- Keeps a motor's stray magnetic field away from an angle sensor, and carries the sensor's magnet. Heights count from the bottom of the seat.
- Seat: a 33 mm bore in an aluminium cap, 8.5 deep. The cap turns at 200 rpm and can warm by 60 K.
- Inside, an aluminium disc, 31.05 across and 2.5 thick, is pressed in to hold the magnet, whose face should lie at 4.5.
- A fixed board, 23.5 across, has its sensor side at 7.
- The cup must not loosen, and the magnet must stay on the axis.
- 3,000 a year.

Only a magnetic material leads stray field round the sensor, so the cup is steel. 11SMnPb30 cuts fast from bar and is zinc plated.

The floor and wall are 1 mm thick. The wall rises to 8.5 mm, 1.5 past the board's face, so magnet and chip both lie inside the cup. The board clears the 31 mm bore by 3.75 mm all round.

The outside is 33.05 mm, a press fit of 0.05. Aluminium grows faster than steel: 60 K takes about 0.02 of that and tolerances can take the rest, so a plain cup could loosen when warm. A straight knurl on the last 2.5 mm of the outside, at the mouth, therefore keys the cup as well. Its crests are 33.2 mm across, 0.2 over the seat: warmth leaves 0.18 of that for tolerances, where the plain wall has 0.03. The pitch is 0.5 mm and the grooves are 0.2 deep. The knurl is rolled before the cup is bored, as a 1 mm wall would give under the rollers. The disc inside is aluminium in steel, so warmth tightens it. A 0.5 mm chamfer at the closed end leads the cup into its seat, and 0.3 at the mouth leads in the disc.

The model, in CadQuery:

```python
"""Shield cup, with a straight knurl at its mouth."""

import cadquery as cq

LEAD = 0.5  # lead-in chamfer of seats and spigots
EDGE = 0.3  # lead-ins and corners of small features
PRESS = 0.05  # interference of the cup in its seat
CUP_D = 33
CUP_WALL = 1
CUP_H = 8.5
KNURL_D, KNURL_L = 33.2, 2.5  # across the crests, which bite into the seat, and length
KNURL_GROOVES, KNURL_DEPTH = 208, 0.2  # a pitch of 0.5


def half_section(*corners):
    """A profile to revolve, through corners (diameter, z)."""
    return cq.Workplane("XZ").polyline([(d / 2, z) for d, z in corners]).close()


outside, bore = CUP_D + PRESS, CUP_D - 2 * CUP_WALL
knurl_z = CUP_H - KNURL_L
cup = (
    half_section((0, 0), (outside, 0), (outside, knurl_z), (KNURL_D, knurl_z), (KNURL_D, CUP_H),
                 (bore, CUP_H), (bore, CUP_WALL), (0, CUP_WALL))
    .revolve(360, (0, 0, 0), (0, 1, 0))
    .faces("<Z").edges().chamfer(LEAD)
    .faces(">Z").edges(cq.selectors.RadiusNthSelector(0)).chamfer(EDGE)
)

# Grooves of the knurl: squares on edge, half sunk in the wall
grooves = (
    cq.Workplane("XY", origin=(0, 0, knurl_z))
    .polarArray(KNURL_D / 2, 0, 360, KNURL_GROOVES)
    .polygon(4, 2 * KNURL_DEPTH)
    .extrude(KNURL_L)
)

result = cup.cut(grooves)
```
